Two of these hinge a folding table top to the uprights of its frame, which makes 40,000 a year. The hinge axis, an M6 bolt through the middle of the upright, is the datum. The upright is 20 mm square, ends 9.5 mm above the axis with its plug, and has a 2 mm nylon spacer on each side. A screw head stands 3.5 mm out from its front face, 10 mm below the axis. The top's rear bar, a steel tube, has its underside 16 mm above the axis and reaches from 10 to 30 mm in front of it. Behind the upright a steel hook rises past its end, with its face 10 mm behind the axis. The top lifts 23.5° from level and folds down 90.6°. Each hinge carries up to 730 N, outdoors.

The upright must pass between two cheeks while a web joins them to the rear bar, so the shape is an inverted U. It is stamped from 1.5 mm galvanised DX51D sheet in a progressive die and welded under the bar. The bolt bears on each cheek with 365 / (6 × 1.5) = 41 MPa.

The cheeks are 24.8 mm apart inside: upright, two spacers and 0.4 mm a side for coating and weld distortion. The lock nut draws up what is left.

The web's underside is 14.5 mm from the axis. It therefore swings past the upright's top corner, 13.8 mm out, and folds over the screw head with about 1 mm to spare. It reaches forward to the bar's front face, but only 3.5 mm behind the axis, which lets the top lift. If the top is forced on to about 25°, the web meets the hook and stops it.

CAD program (CadQuery, mm):

```python
"""Clevis. Straddles an upright; the hinge is the x axis. If the top is forced up, its web meets the hook before the top's woven rear edge is crushed."""

from math import cos, radians, sin, tan
import cadquery as cq

TUBE = 20
HINGE_Z = 361
M6_CLEAR = 6.5
SPACER_T = 2
RIM_Z = 377
RIM_Y = 10  # back of the rear bar; leaves room to lift the top
CLEVIS_T, CLEVIS_R, EYE_R = 1.5, 2, 8
CLEVIS_BACK, CHEEK_SLANT, CHEEK_STEP = 3.5, 30, (3, 9)  # the web's rear edge, behind the hinge; the cheek's outline
CLEVIS_PLAY = 0.4  # a side, before coating; the lock nut draws up what is left
CLEVIS_IN = TUBE + 2 * (SPACER_T + CLEVIS_PLAY)
CLEVIS_DROP = RIM_Z - HINGE_Z
CHEEK = CLEVIS_IN / 2 + CLEVIS_T
CLEVIS_FRONT = RIM_Y + TUBE
CHEEK_KNEE = CLEVIS_FRONT * tan(radians(CHEEK_SLANT)) - EYE_R / cos(radians(CHEEK_SLANT))

channel = cq.Workplane("XY", origin=(0, 0, CLEVIS_DROP - TUBE))
outside = channel.box(2 * CHEEK, 2 * CLEVIS_FRONT, 2 * TUBE).edges("|Y").fillet(CLEVIS_R + CLEVIS_T)
inside = channel.box(CLEVIS_IN, 2 * CLEVIS_FRONT, 2 * (TUBE - CLEVIS_T)).edges("|Y").fillet(CLEVIS_R)

cheek = (
    cq.Workplane("YZ")
    .moveTo(-EYE_R, 0)
    .threePointArc((0, -EYE_R), (EYE_R * sin(radians(CHEEK_SLANT)), -EYE_R * cos(radians(CHEEK_SLANT))))
    .lineTo(CLEVIS_FRONT, CHEEK_KNEE)
    .lineTo(CLEVIS_FRONT, CLEVIS_DROP)
    .lineTo(-CLEVIS_BACK, CLEVIS_DROP)
    .lineTo(-CLEVIS_BACK, CHEEK_STEP[1])
    .lineTo(-EYE_R, CHEEK_STEP[0])
    .close()
    .moveTo(0, 0)
    .circle(M6_CLEAR / 2)
    .extrude(TUBE, both=True)
)

result = outside.cut(inside).intersect(cheek)
```
